Each of a grinder's two hand-feed shafts runs in a pair of 6002 bearings (15 x 32 x 9 mm), and this part holds their outer rings in the housing against outward thrust. With the face of the 56 mm housing boss as datum, the outer bearing ends flush with it, three M4 threads lie on a 44 mm circle, and a handwheel hub of 20 mm diameter turns through the part to clamp the inner rings, widening to 26 mm at 6 mm from the face. If someone leans on the crank with 50 N at a radius of 66 mm while the slide that its screw drives is jammed, the thrust is about 3300 N mm / (8.9 mm x 0.2) = 1.9 kN; abrasive dust settles all round, and 120 are needed a year.

What matters here is that the ring clamps the bearings and not the housing. A lip from 28 to 31.8 mm diameter bears on the outer ring, and the flange outside it is set back 0.3 mm. The screws therefore always pull on the bearing, even if the seat was bored a little deep.

Inside the lip the face is recessed 1 mm, so it can't rub on the turning inner ring. The 21 mm bore passes the 20 mm hub with 0.5 mm all round, a narrow gap for dust to find.

At 5 mm thick, the ring stays 1 mm clear of the hub's wider part. Its outside matches the boss at 56 mm. Three M4 screws share the worst thrust: 1900 / (3 x 8.8 mm²) = 72 N/mm².

It is a plain round part, so it is turned from free-cutting bar and drilled.

The part in OpenSCAD (millimetres):

```openscad
// Bearing retainer.

$fn = 96;
eps = 0.01;

CLEARANCE_M4 = 4.5;

FEED_BOSS = 56;
RETAINER = 5;
EDGE_RADIUS = 1;

module circle_of(count, diameter, z, start = 45) {
    for (k = [0 : count - 1])
        rotate([0, 0, start + k * 360 / count])
            translate([diameter / 2, 0, z])
                children();
}

// A hole that starts at a screw's seat.
module hole(d, depth) {
    translate([0, 0, -depth - eps])
        cylinder(d = d, h = depth + 2 * eps);
}

module bearing_retainer() {
    difference() {
        rotate_extrude()
            polygon(concat(
                [[10.5, 1], [14, 1], [14, 0], [15.9, 0], [15.9, 0.3], [FEED_BOSS / 2, 0.3]],
                [for (a = [0 : 7.5 : 90])
                    [FEED_BOSS / 2 - EDGE_RADIUS + EDGE_RADIUS * cos(a),
                     RETAINER - EDGE_RADIUS + EDGE_RADIUS * sin(a)]],
                [[10.5, RETAINER]]
            ));
        circle_of(3, 44, RETAINER, 90)
            hole(CLEARANCE_M4, RETAINER);
    }
}

bearing_retainer();
```
